The sliding half of the table top runs on four track rollers and is kept central by four side screws. One common mount should serve all eight places, which makes 2,400 a year.

It is fixed in a steel tube 25 mm wide with a 2 mm wall. The datum is the tube's outer face. The roller's 10 mm stud has 11 mm of plain shank and then 12 mm of M10 x 1 thread, and needs a flat seat. The roller is 12 mm wide, and its middle lies 6.6 mm out from that seat. The side screw is M10 x 1 and 55 mm long; it is set from the inside and locked there with a thin nut.

The roller runs in a track 12 mm deep whose near edge is 6 mm from the datum. One roller may carry 2 kN.

A roller on a stud levers on its mount, and a 2 mm wall alone would bend. The boss therefore passes through both walls. The load acts 9.6 mm outside the tube, so the moment is 2,000 × 9.6 = 19 Nm, and the two walls take it as a pair of forces of about 830 N.

It is turned from S355 bar: a 14 mm shank, 28 mm long, and a 20 mm collar, 3 mm thick. The shank stands 3 mm out of the inner wall, so both ends can be welded. The collar gives the roller its flat seat and moves it out far enough to sit 9.6 mm deep in the track, while the collar still clears the track's edge by 3 mm.

The first 11 mm of the bore are 10.1 mm, for the stud's plain shank. The remaining 20 mm are tapped M10 x 1, which suits stud and side screw alike. The thread, the plain bore and the seat are masked for coating: the stud has only 0.1 mm of play in the bore, and a coat of 0.06 mm all round would fill it.

The part in OpenSCAD (millimetres):

```openscad
// Roller boss. The origin is the middle of the roller's seat, so the tube's outer face lies at Z = -3; Z points out of the tube.

$fn = 96;

ROLLER_BOSS = 14;
BOSS_COLLAR = [20, 3];  // diameter, height
BOSS_LENGTH = 31;
BORE = 10;
COUNTERBORE = [10.1, 11];  // diameter, depth

eps = 0.01;

d = BOSS_COLLAR[0];
collar = BOSS_COLLAR[1];

difference() {
    union() {
        translate([0, 0, -BOSS_LENGTH])
            cylinder(d = ROLLER_BOSS, h = BOSS_LENGTH);
        translate([0, 0, -collar])
            cylinder(d = d, h = collar);
    }

    translate([0, 0, -BOSS_LENGTH - eps])
        cylinder(d = BORE, h = BOSS_LENGTH + 2 * eps);
    translate([0, 0, -COUNTERBORE[1]])
        cylinder(d = COUNTERBORE[0], h = COUNTERBORE[1] + eps);
}
```
